- The face of a shoulder exerciser. Two hand-set stops ride round its rim and limit the arm's swing, in 5° steps all the way round.
- Datum: centre and front face.
- Mount behind: pilot 31.9 mm across, 4 mm high; four M5 threads on a 22 mm radius.
- Stops: wrap the rim with their inside at radius 152.6; tongues 3 mm wide and 1.7 mm high run on the front at radius 146.
- Latch: from behind, a tooth 4.76 mm wide along the circle and 3 mm radially enters 2.7 mm deep at radius 130.
- Behind, a circuit board 2 mm thick: six M3 × 6 screws on radius 95.
- Worst load: 54 N m through one tooth.
- Latched daily for years; seen and touched.
- 200 a year.

Steps of 5° all round mean 72 latch holes. On a 130 mm radius they are 11.3 mm apart, so 6 mm holes leave webs of 5.3 mm. The tooth has about 0.2 mm play to each side, a tenth of a degree. At 54 N m it pushes with 415 N on the edge of one hole, and it snaps in and out daily for years. Bare aluminium would wear there, so the dial is hard anodised.

I cut disc and latch holes by laser from 4.76 mm aluminium 6061. The 32 mm bore and the groove are then machined in one set-up, so that the stops run true to the shaft. The groove is 3.4 mm wide and 2 mm deep, which clears the tongues. At 304 mm across, the rim stands 0.6 mm inside the stops.

The thickness also suits the board's screws: 4 mm of thread enter, and their tips stay below the front face.

The part in build123d (millimetres):

```python
"""Dial."""

import math
from build123d import *

CLEAR = {2: 2.4, 3: 3.4, 4: 4.5, 5: 5.5, 6: 6.6, 8: 9.0, 10: 11.0}
PILOT_D = 32
DIAL_D = 304
DIAL_T = 4.76
DIAL_SCREW_R = 22
DIAL_HOLES, DIAL_HOLE_R, DIAL_HOLE_D = 72, 130, 6
GROOVE_R, GROOVE_W, GROOVE_DEPTH = 146, 3.4, 2
TRACK_SCREW_R = 95


def polar(r, angle):
    return r * math.cos(math.radians(angle)), r * math.sin(math.radians(angle))


DIAL_SCREWS = [polar(DIAL_SCREW_R, a) for a in (45, 135, 225, 315)]
TRACK_SCREWS = [polar(TRACK_SCREW_R, 60 * k) for k in range(6)]

with BuildPart() as dial:
    with BuildSketch():
        Circle(DIAL_D / 2)
        Circle(PILOT_D / 2, mode=Mode.SUBTRACT)
        with PolarLocations(DIAL_HOLE_R, DIAL_HOLES):
            Circle(DIAL_HOLE_D / 2, mode=Mode.SUBTRACT)
        for d, places in ((CLEAR[5], DIAL_SCREWS), (3, TRACK_SCREWS)):
            with Locations(*places):
                Circle(d / 2, mode=Mode.SUBTRACT)
    extrude(amount=-DIAL_T)
    with BuildSketch():
        Circle(GROOVE_R + GROOVE_W / 2)
        Circle(GROOVE_R - GROOVE_W / 2, mode=Mode.SUBTRACT)
    extrude(amount=-GROOVE_DEPTH, mode=Mode.SUBTRACT)

result = dial.part
```
